- Two of these, with a sleeve between them, form the head at the tip of a jack's lifting arm. It holds the tilting saddle's angle.
- Datum: tip shaft centre; x rearward, z up, in mm.
- Bores: tip shaft 16 mm at (0, 0); levelling link shaft 12 mm at (−10, −26); pivot of the tilt screw 18 mm at (36, −21).
- Each plate has the space from 10.5 to 21 mm off the centre plane, between sleeve end and moving fork.
- The turning plate above rocks about the tip shaft. Its flat underside is at z 20 when level, and the head must stop it at 10° each way.
- Fully lowered, the head rests on a cross tube whose top is at z −36.
- An off-centre load puts up to 140 N m on the pair. Lowered, they may also carry 4.45 kN on the tube.
- 4,000 a year, by a shop without stamping dies.

All the features lie in one plane, so a flat laser-cut profile does the work. It is 10 mm S355, which leaves 0.5 mm beside the fork. The three bores are reamed in line after welding, so that the shafts pass freely through both plates.

The top edge is the tilt stop. It is a shallow roof whose flanks slope at 10° and lie 20 mm from the shaft centre, measured square to them. At full tilt the turning plate lies flat along a flank instead of hitting a corner. The crown is cut flat for 8 mm each side of the centre.

The eye round the link bore has a 10 mm radius, so its lowest point is at z −36 and lands on the cross tube. The eye round the screw's pivot has a 12 mm radius and ends 3 mm higher, behind the tube. Inside corners have 5 mm radii.

CAD program (CadQuery, mm):

```python
"""Head plate, drawn flat: y here is the brief's z, and the thickness runs along z. Its roof stops the turning plate both ways"""

import math
import cadquery as cq

THIN = 6
THICK = 10
TIP_D = 16
LINK_D = 12
LINK_W, LINK_OFFSET = 20, (-10, -26)
TILT = 10
WEB_Z = 20
TILT_FOOT = (36, -21)
BOLT_GAP = 17
TILT_M, SIDE_M = 10, 8  # self-locking ISO coarse threads
TRUNNIONS = {TILT_M: (18, 12, 38), SIDE_M: (14, 10, BOLT_GAP + 2 * THIN)}  # diameter, over the flats, length


def outline(*stations):
    """A closed wire anticlockwise round corners (x, y) and eyes (x, y, radius); a negative radius is a hollow."""
    eyes = [(x, y, sum(r)) for x, y, *r in stations]
    sides = []
    for (ax, ay, ra), (bx, by, rb) in zip(eyes, eyes[1:] + eyes[:1]):
        dx, dy = bx - ax, by - ay
        out = math.atan2(dy, dx) + math.asin((ra - rb) / math.hypot(dx, dy)) - math.pi / 2
        ux, uy = math.cos(out), math.sin(out)
        sides.append(((ax + ux * ra, ay + uy * ra), (bx + ux * rb, by + uy * rb), rb))
    rim = cq.Workplane("XY").moveTo(*sides[0][0])
    for (start, end, radius), following in zip(sides, sides[1:] + sides[:1]):
        rim = rim.lineTo(*end)
        if radius:
            rim = rim.tangentArcPoint(following[0], relative=False)
    return rim.close()


def roof(height, tilt, half):
    """The corners of an edge that stops a plate which rocks at this height over the origin."""
    tilt = math.radians(tilt)
    return [(x, height / math.cos(tilt) - abs(x) * math.tan(tilt)) for x in (half, 8, -8, -half)]


plate = (
    outline((*LINK_OFFSET, LINK_W / 2), (*TILT_FOOT, 12), (25, 4, -5), *roof(WEB_Z, TILT, 20), (-20, -8, -5))
    .moveTo(0, 0).circle(TIP_D / 2)
    .moveTo(*LINK_OFFSET).circle(LINK_D / 2)
    .moveTo(*TILT_FOOT).circle(TRUNNIONS[TILT_M][0] / 2)
    .extrude(THICK)
)

result = plate
```
